- Closes the propeller end of an underwater thruster: carries the rear bearing, keeps out 3 MPa of sea water and holds the duct's struts.
- Datum: the thruster's nose, z toward the propeller.
- Housing ends at z 109: 62 mm outside, bore 57.5 mm for the first 9 mm, then 55 mm. Four M4 screws enter radially at z 104.5, at 60° either side of 0° and 180°.
- Shaft: 12 mm, then 8 mm from z 138.5, where a 608 bearing (22 × 7) sits with a 1.5 mm wave spring behind it.
- Seals: 8 × 16 × 7 and 8 × 22 × 7, with an oil-filled room between them.
- Strut ring: 38.1 mm bore, 14 mm long, at z 153, on four radial M4 screws at 45°.
- Propeller hub starts at z 182.
- A knock on the duct: 1200 N sideways at z 193.
- 90 a year.

Water has to reach the blades, so the outside narrows from 62 to 38 mm between z 110 and 144 and then runs straight through the strut ring to z 180.

The knock bends it most beside the bearing, where it is 38 mm outside and 22 mm inside. 1200 × 49 = 59 N m over 4780 mm³ is 12 MPa, easy for 6061-T6.

Everything is round about one axis, so it is turned. Spigot, hollow and bearing seat are cut in one chucking, which keeps the bearing true to the housing. Taper and seal bores follow in soft jaws.

The spigot is 20 mm long, with its O-ring beyond the screws so that they stay outside the seal. Each lip seal rests on a full shoulder against the pressure: the small one at z 153, the large one at z 170 with a circlip outside. A radial port at z 165 fills the room between them with oil. Inside, a 32 mm hollow saves weight.

The part in build123d (millimetres):

```python
"""Tail cone."""

import functools
from collections import namedtuple
from math import radians, tan
from build123d import *

SIDES = (1, -1)  # either side
DIAGONALS = (45, 135, 225, 315)
PITCH = {2.5: 0.45, 3: 0.5, 4: 0.7, 5: 0.8, 6: 1, 8: 1.25}  # ISO coarse threads
EDGE = 0.5
LONG_TAIL = 60
TAIL_D = 38
TAIL_HOLLOW_D = 32
POD_END = 120
Pod = namedtuple("Pod", "d stator_d rotor_d stack_to to taper tail gland_r screw_angle")
POD = Pod(d=62, stator_d=52, rotor_d=30, stack_to=83, to=109, taper=(110, 144), tail=LONG_TAIL, gland_r=19, screw_angle=60)
POD_MOUTH_WALL, POD_LAND_WALL, POD_MOUTH_L, POD_SPIGOT_L = 2.25, 3.5, 9, 20  # the caps are pushed in, not turned; their O-rings clear the screw holes
POD_GLAND = 1.5
POD_GROOVE = (14, 16.8)
POD_SCREW_AT = 4.5
POD_SCREW_DEEP = 7
BEARING_D = 22
BEARING_W = 7
NECK_D = 10
TAIL_BEARING_AT = 78.5
WAVE_HIGH = 1.5
SEAL_W, INNER_SEAL_D, OUTER_SEAL_D, OIL_ROOM_D, INNER_SEAL_AT, OUTER_SEAL_AT = 7, 16, 22, 17, 93, 110
OIL_AT = 105
OIL_PLUG_D = 8
SPIDER_AT = 93
UP = (Align.CENTER, Align.CENTER, Align.MIN)


def radial(r, angle, z):
    """A place on a round face about z, looking outward."""
    return Rot(0, 0, angle) * Pos(r, 0, z) * Rot(0, 90, 0)


def outline(points, plane=Plane.XY):
    """A closed sketch through (u, v) corners; a third number rounds that corner, or chamfers it if negative."""
    with BuildSketch() as sketch:
        Polygon(*[p[:2] for p in points], align=None)
        for u, v, size in (p for p in points if len(p) > 2):
            corner = sketch.vertices().sort_by_distance((u, v, 0))[0]
            fillet(corner, size) if size > 0 else chamfer(corner, -size)
    face = sketch.face()
    return plane * (face if face.normal_at().Z > 0 else -face)


def section(*points):
    """Half a section in (radius, z), to be revolved about z."""
    return outline(points, Plane.XZ)


def groove(r, floor, z0, z1):
    """The four corners of a square groove in a face of radius r."""
    return [(r, z0), (floor, z0), (floor, z1), (r, z1)]


def drilled_depth(size, depth, pitch=None):
    return depth + 3 * (pitch or PITCH[size])


@functools.cache
def tapped(size, depth, pitch=None):
    """A blind tapped hole under z = 0, with the drill's run-out and point."""
    core, end = (size - (pitch or PITCH[size])) / 2, drilled_depth(size, depth, pitch)
    with BuildPart() as hole:
        revolve(section((0, 0), (size / 2, 0), (size / 2, -depth), (core, -depth), (core, -end), (0, -end - core / tan(radians(59)))), axis=Axis.Z)
    return hole.part


def pod_screws(pod, r, face, way):
    """The places, at radius r, of the four screws that hold and clock the cap whose shoulder lies at face."""
    return [radial(r, a + s * pod.screw_angle, face + way * POD_SCREW_AT) for a in (0, 180) for s in SIDES]


def cap_spigot(pod, face, way):
    """From a cap's shoulder at face, inward: the step that takes the screws, then the seal land with its groove."""
    step, land, z = pod.d / 2 - POD_MOUTH_WALL - 0.05, pod.d / 2 - POD_LAND_WALL, lambda depth: face + way * depth
    return [
        (pod.d / 2, face, -0.3), (step, face), (step, z(POD_MOUTH_L - 0.5), -EDGE), (land - 0.03, z(POD_MOUTH_L - 0.5)),
        *groove(land - 0.03, land - POD_GLAND, *map(z, POD_GROOVE)), (land - 0.03, z(POD_SPIGOT_L), -0.7),
    ]


def tail_section(pod, mouth, tail_d):
    """Spigot, then the outside; inside, from the end: circlip, two seals on full shoulders with oil between them, a neck, and the bearing's seat."""
    seat, oil, neck = OUTER_SEAL_D / 2, OIL_ROOM_D / 2, NECK_D / 2
    end, outer, inner, spring = (z + pod.tail for z in (POD_END, OUTER_SEAL_AT, INNER_SEAL_AT, TAIL_BEARING_AT + BEARING_W + WAVE_HIGH))
    taper = [(pod.d / 2, pod.taper[0]), *[(tail_d / 2, pod.taper[1])] * (pod.taper[1] < end)]
    return section(
        *mouth, *cap_spigot(pod, pod.to, -1)[::-1], *taper, (tail_d / 2, end, -3),
        (seat, end, -EDGE), *groove(seat, seat + 0.5, outer + SEAL_W + 1.1, outer + SEAL_W),  # DIN 472 groove for 22 x 1
        (seat, outer), (oil, outer), (oil, inner + SEAL_W + 1.5), (INNER_SEAL_D / 2, inner + SEAL_W), (INNER_SEAL_D / 2, inner), (neck, inner), (neck, spring), (BEARING_D / 2, spring),
    )


hollow, bearing = TAIL_HOLLOW_D / 2, TAIL_BEARING_AT + LONG_TAIL
mouth = [(BEARING_D / 2, bearing - 2), (hollow, bearing - 11), (hollow, POD.to - POD_SPIGOT_L, -EDGE)]
with BuildPart() as cone:
    revolve(tail_section(POD, mouth, TAIL_D), axis=Axis.Z)
    with Locations(*pod_screws(POD, POD.d / 2 - POD_MOUTH_WALL, POD.to, -1)):
        add(tapped(4, POD_SCREW_DEEP), mode=Mode.SUBTRACT)
    with Locations(*[radial(TAIL_D / 2, a, SPIDER_AT + LONG_TAIL) for a in DIAGONALS]):
        add(tapped(4, 6), mode=Mode.SUBTRACT)
    with Locations(radial(0, 0, OIL_AT + LONG_TAIL)):  # oil filler between the seals, M8 x 1
        Cylinder(OIL_PLUG_D / 2, TAIL_D, align=UP, mode=Mode.SUBTRACT)

result = cone.part
```
